- Holds one end of a bicycle wheel's axle at the lower end of a fork blade on a hand-pushed cart.
- Datum: the axle's centre.
- Wheel: solid M10 × 1 axle, 140 mm long; hub 100 mm over its locknuts. The plate lies between the hub and the blade, and a 20 mm washer and a lock nut bear on its outer face.
- Blade: steel tube 40 × 20 mm with 4 mm corner radii, its 40 mm face toward the wheel. It is cut square 30 mm from the datum.
- The wheel must come out without spreading the fork.
- Load: 130 N standing, about three times that over ruts; the blade leans up to 50 degrees from upright.
- Dust and dry soil. 24 needed a year.

An open slot lets the wheel drop out once its nuts are slack. I make it 10.5 mm wide for the 10 mm axle and open it away from the blade, so the ground's push drives the axle toward the closed end. The mouth has 4 mm radii to guide the axle in.

The plate is laser-cut 5 mm S235, welded to the blade. Bearing pressure over a rut is 390 / (10 × 5) = 8 MPa; the thickness serves sideways stiffness more than this.

Round the axle the plate is 40 mm wide, which backs the washer on both sides of the slot. It narrows to 26 mm where it laps the blade for 55 mm. The blade's flat is 32 mm wide between its corner radii, so there is a 3 mm ledge on each side for the weld. The 30 mm from axle to blade leaves room for a socket on the nut.

The model, in FreeCAD:

```python
"""Axle plate. The axle lies at the origin, in a slot that opens away from the blade."""

import FreeCAD as App
import Part
from FreeCAD import Vector

BLADE_GAP = 30
AXLE_PLATE_T, AXLE_PLATE_L, AXLE_PLATE_W, AXLE_PLATE_NOSE, AXLE_SLOT = 5, 85, 26, 20, 10.5


def upright_edges(shape):
    """The edges that run through the thickness of the plate."""
    return [e for e in shape.Edges if abs(e.CenterOfMass.z - AXLE_PLATE_T / 2) < 1e-4]


outline = [
    Vector(-AXLE_PLATE_NOSE, -AXLE_PLATE_NOSE, 0),
    Vector(AXLE_PLATE_NOSE / 2, -AXLE_PLATE_NOSE, 0),
    Vector(BLADE_GAP, -AXLE_PLATE_W / 2, 0),
    Vector(AXLE_PLATE_L, -AXLE_PLATE_W / 2, 0),
    Vector(AXLE_PLATE_L, AXLE_PLATE_W / 2, 0),
    Vector(BLADE_GAP, AXLE_PLATE_W / 2, 0),
    Vector(AXLE_PLATE_NOSE / 2, AXLE_PLATE_NOSE, 0),
    Vector(-AXLE_PLATE_NOSE, AXLE_PLATE_NOSE, 0),
]
plate = Part.Face(Part.makePolygon(outline + outline[:1])).extrude(Vector(0, 0, AXLE_PLATE_T))
plate = plate.makeFillet(8, upright_edges(plate))

r = AXLE_SLOT / 2
x_open = -2 * AXLE_PLATE_NOSE
slot = Part.Wire([
    Part.makeLine(Vector(x_open, -r, 0), Vector(0, -r, 0)),
    Part.Arc(Vector(0, -r, 0), Vector(r, 0, 0), Vector(0, r, 0)).toShape(),
    Part.makeLine(Vector(0, r, 0), Vector(x_open, r, 0)),
    Part.makeLine(Vector(x_open, r, 0), Vector(x_open, -r, 0)),
])
plate = plate.cut(Part.Face(slot).extrude(Vector(0, 0, AXLE_PLATE_T)))

mouth = [e for e in upright_edges(plate)
         if abs(e.CenterOfMass.x + AXLE_PLATE_NOSE) < 1e-4 and abs(abs(e.CenterOfMass.y) - r) < 1e-4]
plate = plate.makeFillet(4, mouth)  # lead-in

result = plate
Part.show(result)
```
